Through this neck the operator fills a drone's plastic spray tank, in wet gloves and in a hurry. Take the tank's outer surface as z = 0.

The tank is HDPE with a 3 mm wall and a 46 mm hole. The joint must stay tight against farm chemicals for the life of the tank. A screw cap closes the neck with a 56 x 2 mm thread that is 14 mm long. Inside, the cap is 19 mm deep from rim to roof; its flat seal, 1.75 mm thick when squeezed, has a 49 mm bore and must press on your top edge. The cap's rim must stay at least 5 mm above the tank. A strainer basket hangs inside. It is just under 40 mm in diameter and 55 mm deep, and its 2 mm thick rim is just under 45 mm across. The rim must not touch the seal.

There are two necks on each drone, which makes 200 a year.

A weld is the surest joint for HDPE, so the neck is HDPE too and round, ready to be spin-welded. At 200 a year it is turned from bar and needs no mould.

A 45.9 mm spigot, 3 mm long, centres it in the hole and ends flush with the inside of the wall. Above it a plain 52 mm collar, 8 mm high, sits on the tank and keeps the thread away from the weld. The 56 mm thread then runs to the top at 26 mm, so the closed cap's rim stands nearly 9 mm off the tank.

The bore is 40 mm, just wide enough for the basket, whose rim stays above it. That rim drops into a recess 45 mm wide and 2 mm deep, flush with the top. Outside the recess a flat ring is left, up to 53.4 mm across, for the seal. A 1.3 mm chamfer helps the cap to start.

The model, in CadQuery:

```python
"""Filler neck."""

import cadquery as cq

TANK_T = 3
FILLER_HOLE_D = 46
FILLER_BORE = 40
FILLER_THREAD_D = 56
FILLER_H = 26
FILLER_COLLAR = 8
FILLER_COLLAR_D = 52
STRAINER_LIP_D, STRAINER_LIP = 45, 2


def turned(profile):
    """A solid of revolution about z, from (radius, z) corners."""
    return cq.Workplane("XZ").polyline(profile).close().revolve(360, (0, 0), (0, 1))


FILLER_SPIGOT_D = FILLER_HOLE_D - 0.1

spigot, thread = FILLER_SPIGOT_D / 2, FILLER_THREAD_D / 2

result = turned([
    (FILLER_BORE / 2, -TANK_T),
    (spigot, -TANK_T),
    (spigot, 0),
    (FILLER_COLLAR_D / 2, 0),
    (FILLER_COLLAR_D / 2, FILLER_COLLAR),
    (thread, FILLER_COLLAR),
    (thread, FILLER_H - 1.3),
    (thread - 1.3, FILLER_H),
    (STRAINER_LIP_D / 2, FILLER_H),
    (STRAINER_LIP_D / 2, FILLER_H - STRAINER_LIP),
    (FILLER_BORE / 2, FILLER_H - STRAINER_LIP),
])
```
